A ceiling fan's standing motor shaft hangs from its downrod through this part. Take the shaft's upper shoulder, 15 mm across, as datum: an M12 x 1 thread rises 15 mm above it, with a run-out at its foot. A slot in the thread, 3 mm wide and 5 mm tall, is centred 7.5 mm up for an M4 dog-point screw that must keep the thread from unwinding. The rod, 21 mm in diameter, ends 15.5 mm up and has a 6.2 mm cross hole at 24.5 mm, its axis 10 degrees round from the slot. The clevis pin is 6 mm thick, with 31 mm between its head and its split pin. The rod must not rattle. Loads are 175 N down and 1.1 Nm either way; 50,000 a year are wanted, for dry rooms.

Everything lies on one axis or across it, so this is a bar-turned part in free-cutting 11SMnPb30, brass plated because it shows.

The upper end is 30 mm in diameter, which fills the clevis pin's 31 mm with room for a 0.5 mm washer. Its socket is 21.4 mm wide and 18 mm deep and leaves a 4.3 mm wall, enough thread for an M4 set screw at 26 mm that presses the rod to one side and stops rattle.

The lower end narrows to 22 mm. Its M12 x 1 thread is relieved to 13 mm over the first 2.7 mm, to clear the run-out on the shaft. That leaves 12.3 mm of thread, just over one diameter.

The dog-point screw enters at 7 mm. The part is run home and eased back by up to one turn, 1 mm, until the dog drops into the slot.

The part in FreeCAD (millimetres):

```python
"""Coupling."""

import math

import FreeCAD as App
import Part
from FreeCAD import Vector

TONGUE_TURN = 80
PIN_HOLE = 6.2
SHAFT_THREAD = 12
THREAD_L = 15
KEY_ANGLE = 180  # where the shaft's slot faces in the fan; the part is turned there by TONGUE_TURN
COUPLING_D, COUPLING_NECK, COUPLING_H, SOCKET_Z = 30, 22, 33, THREAD_L
COUPLING_LEAD_D, COUPLING_LEAD = 13, 2.7  # clears the run-out of the shaft's thread
CLEVIS_Z, SHAFT_SCREW_Z, ROD_SCREW_Z = 24.5, 7, 26
ROD_HOLE = 21.4


def radial(angle, z):
    """A cylinder for an M4 hole, from the axis out at the angle."""
    a = math.radians(angle)
    return Part.makeCylinder(4 / 2, COUPLING_D, Vector(0, 0, z), Vector(math.cos(a), math.sin(a), 0))


COUPLING_OUTSIDE = [(COUPLING_NECK / 2 - 0.5, 0), (COUPLING_NECK / 2, 0.5), (COUPLING_NECK / 2, SOCKET_Z - 3), (COUPLING_D / 2, SOCKET_Z), (COUPLING_D / 2, COUPLING_H)]
LOCK_ANGLE = KEY_ANGLE - TONGUE_TURN

points = [Vector(x, 0, z) for x, z in [(0, 0), *COUPLING_OUTSIDE, (0, COUPLING_H), (0, 0)]]
coupling = Part.Face(Part.makePolygon(points)).revolve(Vector(0, 0, 0), Vector(0, 0, 1), 360)
coupling = coupling.cut(Part.makeCylinder(SHAFT_THREAD / 2, COUPLING_H))  # M12 x 1
coupling = coupling.cut(Part.makeCylinder(ROD_HOLE / 2, COUPLING_H - SOCKET_Z, Vector(0, 0, SOCKET_Z)))
coupling = coupling.cut(Part.makeCylinder(COUPLING_LEAD_D / 2, COUPLING_LEAD))
coupling = coupling.cut(Part.makeCylinder(PIN_HOLE / 2, 2 * COUPLING_D, Vector(0, -COUPLING_D, CLEVIS_Z), Vector(0, 1, 0)))
for angle, z in [(LOCK_ANGLE, SHAFT_SCREW_Z), (0, ROD_SCREW_Z)]:
    coupling = coupling.cut(radial(angle, z))  # M4

result = coupling.removeSplitter()
Part.show(result)
```
